- Takes oil from a lubrication pump's side port into a 4 mm tube at a right angle, and houses the outlet valve. Yearly number: 10,000.
- Port: parallel M10 x 1 thread, 10 mm long. The fitter must be able to aim the tube in any direction, and the joint must not leak.
- Datum for the valve: the end that enters the port. A brass valve seat rests its flange there, grips with a 6.02 mm band from 10.2 to 14.2 mm, and has its seating edge at 14.5 mm.
- Beyond it come a 5 mm ball, its spring and a ball stop with a 4.4 mm head, lying from 25 to 26 mm.
- Tube side: M8 x 1 nut with an 8 mm shank, and a double-cone sleeve 6 mm across with 30° flanks.
- Room: 25 mm out from the port's face, and 25 mm round the port's axis while turning.
- 14.7 bar in use, 22 bar in test; coolant splash.

Aiming shapes the stub. A parallel thread tightened on a shoulder would stop at one angle. This one tapers 1:16, binds after 5.5 mm and, set in sealant, has a turn left to point the outlet anywhere.

The body has two axes at 90°, which would waste much bar if machined from solid. I hot forge it in CW617N, parted through both axes, with 3° draft and rounded edges, then machine the stub and bores.

The valve bore is 6.1 mm through the stub and 6.0 mm in the 12 mm collar behind it. The seat slides through the stub and grips where the wall is 3 mm thick. Gripping in the stub would swell the taper thread.

The bore ends at 26 mm, where the ball stop rests. The outlet crosses at 22 mm, beside the spring. Its M8 x 1 hole is 9 mm deep for the 8 mm shank and ends in a 60° cone for the sleeve.

CAD program (build123d, mm):

```python
"""Outlet elbow."""

from math import radians, tan
from build123d import *

PORT_D = 10
PASSAGE_D = 3
DRILL_TIP = 118
VALVE_BORE = 6
VALVE_CORE = 5.8
BALL_STOP_HEAD_T = 1
STUB_L = 9.5
STUB_GAUGE = 5.5
STUB_TAPER = 1 / 16
STUB_BORE, ELBOW_BACK = 6.1, 3  # the seat slides through the stub and grips in the collar
COLLAR_D, COLLAR_L = 12, 5.5
ELBOW_L, ELBOW_W, ELBOW_T, ELBOW_HEEL_R, FORGE_DRAFT, FORGE_R = 22.5, 14, 13, 5, 3, 1.5
NUT_D = 8
NUT_PITCH = 1
NUT_HOLE_L = 9
NUT_THREAD_L = 7.5
TUBE_HOLE, TUBE_STOP = 4.1, 12  # for 4 mm tube
SLEEVE_D = 6
SLEEVE_CONE = 30


def slope(angle):
    return tan(radians(angle))


ELBOW_AXIS = STUB_L + COLLAR_L + ELBOW_W / 2
ELBOW_FACE = ELBOW_L - ELBOW_W / 2
ELBOW_FLOOR = ELBOW_AXIS + ELBOW_W / 2 - ELBOW_BACK
UP = (Align.CENTER, Align.CENTER, Align.MIN)


def profile(corners, plane=Plane.XZ):
    """A face through corners (u, v) or (u, v, corner radius)."""
    with BuildSketch() as sketch:
        with BuildLine():
            Polyline([c[:2] for c in corners], close=True)
        make_face()
        for c in corners:
            if len(c) == 3 and c[2]:
                fillet(sketch.vertices().sort_by_distance(c[:2])[0], c[2])
    face = sketch.face()
    return plane.from_local_coords(face if face.normal_at().Z > 0 else -face)


def drilled(d, depth, thread_d=0, thread_l=0, tip=DRILL_TIP):
    """A blind hole down from z = 0, with its thread at the major diameter."""
    mouth = [(thread_d / 2, 0), (thread_d / 2, -thread_l), (d / 2, -thread_l)] if thread_d else [(d / 2, 0)]
    with BuildPart() as hole:
        revolve(profile([(0, 0), *mouth, (d / 2, -depth), (0, -depth - d / 2 * slope(90 - tip / 2))]), Axis.Z)
    return hole.part


def elbow_forging(stock=0):
    """Parted at Y = 0; stock stands on the outlet's face."""
    z0, z1, x1 = ELBOW_AXIS - ELBOW_W / 2, ELBOW_AXIS + ELBOW_W / 2, ELBOW_FACE + stock
    with BuildPart() as half:
        extrude(profile([(-ELBOW_W / 2, z0, 2), (x1, z0, 2), (x1, z1, 2), (-ELBOW_W / 2, z1, ELBOW_HEEL_R)], Plane.XY), ELBOW_T / 2, taper=FORGE_DRAFT)
        fillet(half.edges().group_by(Axis.Z)[-1], FORGE_R)
    with BuildPart() as forging:
        add(half.part, rotation=(90, 0, 0))
        mirror(about=Plane.XZ)
        with Locations((0, 0, STUB_L)):
            Cylinder(COLLAR_D / 2, ELBOW_AXIS - STUB_L, align=UP)
    return forging.part


OUTLET = Pos(ELBOW_FACE, 0, ELBOW_AXIS) * Rot(0, 90, 0)


def stub_d(z):
    return PORT_D + (z - STUB_GAUGE) * STUB_TAPER


with BuildPart() as elbow:
    add(elbow_forging(1))
    split(bisect_by=Plane(OUTLET), keep=Keep.BOTTOM)
    revolve(profile([(0, 0), (stub_d(0) / 2 - 0.6, 0), (stub_d(0.6) / 2, 0.6), (stub_d(STUB_L) / 2, STUB_L), (0, STUB_L)]), Axis.Z)
    Cylinder(VALVE_CORE / 2, ELBOW_FLOOR, align=UP, mode=Mode.SUBTRACT)
    Cylinder(VALVE_BORE / 2, ELBOW_FLOOR - BALL_STOP_HEAD_T, align=UP, mode=Mode.SUBTRACT)
    Cylinder(STUB_BORE / 2, STUB_L, align=UP, mode=Mode.SUBTRACT)
    with Locations(OUTLET):
        add(drilled(NUT_D - NUT_PITCH, NUT_HOLE_L, NUT_D, NUT_THREAD_L, tip=180), mode=Mode.SUBTRACT)
        add(drilled(SLEEVE_D, NUT_HOLE_L, tip=2 * SLEEVE_CONE), mode=Mode.SUBTRACT)
        add(drilled(TUBE_HOLE, TUBE_STOP), mode=Mode.SUBTRACT)
        add(drilled(PASSAGE_D, ELBOW_FACE), mode=Mode.SUBTRACT)

result = elbow.part
```
